Closing the top of a small ultrasonic beacon on a robot's mast, this part protects the electronics from knocks and dust while sound leaves to four sides and upward. Sizes are from the centre of the housing's lower half, at its upper face: that face is 78 mm square with 5 mm corner cuts and a 54 mm square room, 2.9 mm tapping screws come up 7 mm through it on a 60 mm square, and each side has the lower part of a round horn, 27 mm wide inside and 36 mm outside, whose axis is 2 mm up; behind each horn, on its axis, a sounder 22 mm across ends 1 mm short of the room's wall; the upward sounder is 16 mm across and ends 19 mm up, and an aerial about 6 mm thick rises at (19, 19) to 47 mm. We need 100 a year, for dry places.

Most of each horn lies in this half, so the cap continues the same cones, from 27 mm inside to about 35 mm outside, and the two halves meet as one smooth opening. They are open at the joint, so a mould could draw them without slides if their last 2 mm ran straight down; but 100 a year don't pay for a mould, and printed in PA12 the horns cost nothing extra.

The cap is 21 mm high with a 3 mm top, so the upward sounder ends inside a 26 mm hole, just below the outer face, where a knock doesn't reach it. An 8 mm hole lets the aerial through, with about 10 mm of material between the two.

Soft foam keeps dust out of the cap's openings. Without it, a gap 5 mm wide stays open round the upward sounder, 1 mm round the aerial and over 2 mm round each side sounder. A sheet 53 mm square and 3 mm thick is glued under the top. Its holes for the upward sounder and the aerial are 15 and 5 mm, 1 mm tighter than what they grip, and the middle 20 mm of each edge is cut back by 3 mm to clear the side sounders' foam. That is a whole ring round each, 22 mm inside, 30 mm outside and 3 mm thick, slit to take the edge of the circuit board and glued on with half its thickness standing out: 1.5 mm in a gap of 1 mm, so that it is pressed against the room's wall.

The lower half's notch for the switch, beside one horn, and its hole for the lead let dust in too. Its designer is asked for two foam plugs, pressed in and not glued: one 15 x 10 mm and 6 mm deep for the 14 x 9 mm notch, at the room's end and cut flush with the horn, and one 18 x 11 mm and 6 mm thick for the 17 x 10 mm hole, slit for the lead. The cap's flat lower face closes the top of the notch.

The outside tapers from 78 to 60 mm square. At the corners there is still about 3 mm of wall round the screws' 2.3 mm pilot holes, which are 8 mm deep for 7 mm of screw. The screws cut their own threads, so no inserts are needed. It is printed top down.

The model, in FreeCAD:

```python
"""Beacon cap. The origin is on the housing's centre line, 18 mm below the face where the two halves meet; z points up."""

import FreeCAD as App
import Part
from FreeCAD import Vector

BEACON_W, BEACON_TOP_W, BEACON_CORNER, BEACON_BASE_H, BEACON_CAP_H, BEACON_ROOM = 78, 60, 5, 18, 21, 54
HORN_D = 36
HORN_THROAT_D = 26
HORN_Z = 20
BEACON_BOLT = 30
AERIAL_AT = (19, 19)
SIDES = (-1, 1)


def square(pitch_x, pitch_y=None):
    """The four corners of a hole pattern."""
    return [(a * pitch_x / 2, b * (pitch_y or pitch_x) / 2) for a in SIDES for b in SIDES]


def beacon_plan(width, corner, z):
    h = width / 2
    c = h - corner
    points = [(h, -c), (h, c), (c, h), (-c, h), (-h, c), (-h, -c), (-c, -h), (c, -h)]
    points.append(points[0])
    return Part.makePolygon([Vector(x, y, z) for x, y in points])


def cut_horns(part):
    """Cuts a sound horn into each side of the part."""
    horn = Part.makeCone(HORN_THROAT_D / 2, HORN_D / 2, (BEACON_W - BEACON_ROOM) / 2 + 1,
                         Vector(BEACON_ROOM / 2 - 1, 0, HORN_Z), Vector(1, 0, 0))
    for angle in (0, 90, 180, 270):
        part = part.cut(horn.rotated(Vector(0, 0, 0), Vector(0, 0, 1), angle))
    return part


top = BEACON_BASE_H + BEACON_CAP_H
cap = Part.makeLoft([
    beacon_plan(BEACON_W, BEACON_CORNER, BEACON_BASE_H),
    beacon_plan(BEACON_TOP_W, BEACON_CORNER, top),
], True, True)
cap = cap.cut(Part.makeBox(BEACON_ROOM, BEACON_ROOM, top - 3, Vector(-BEACON_ROOM / 2, -BEACON_ROOM / 2, 0)))
cap = cut_horns(cap)
# for the upward transducer; a foam sheet under the top closes the gap round it
cap = cap.cut(Part.makeCylinder(HORN_THROAT_D / 2, top + 1))
cap = cap.cut(Part.makeCylinder(4, top + 1, Vector(*AERIAL_AT, 0)))
for x, y in square(2 * BEACON_BOLT):
    cap = cap.cut(Part.makeCylinder(2.3 / 2, 8, Vector(x, y, BEACON_BASE_H)))

result = cap
Part.show(result)
```
